In each of two fuel outlets of a small carburettor, a loose valve disc lets fuel out toward the engine and shuts when air tries to come back. It lies on a flat brass seat with a central 1.2 mm hole, in a round cage 3.1 mm across. A lip 0.55 mm above the seat keeps it in; the opening in the lip is 2.4 mm. The valve works in any attitude on suction of less than 1 kPa, and when open it must leave at least 0.75 mm² for the flow. It lives in petrol and oil mix. With two in each carburettor, 400,000 are used a year.

Suction this small can only move a very light valve, so the disc is 0.2 mm polyester film, die cut from the roll. It weighs 1.1 mg, and flow rather than gravity seats it. It lifts 0.35 mm before it meets the lip.

A round disc large enough to stay under the lip would block the 2.4 mm opening. I use a triangle with corners rounded by 0.3 mm. Its three lobes reach 1.5 mm from the centre: they guide it in the cage with 0.05 mm to spare and catch under the lip.

The flats lie 0.9 mm from the centre. They cover the 1.2 mm hole with 0.3 mm of overlap, and between them and the lip's edge they leave 0.98 mm² for fuel.

CAD program (CadQuery, mm):

```python
"""Check disc. Three lobes guide it and stop under the lip; fuel passes its flats."""

import cadquery as cq

CHECK_T = 0.2

result = (
    cq.Workplane("XY")
    .polygon(3, 2 * 1.8)
    .extrude(CHECK_T)
    .edges("|Z")
    .fillet(0.3)
)
```
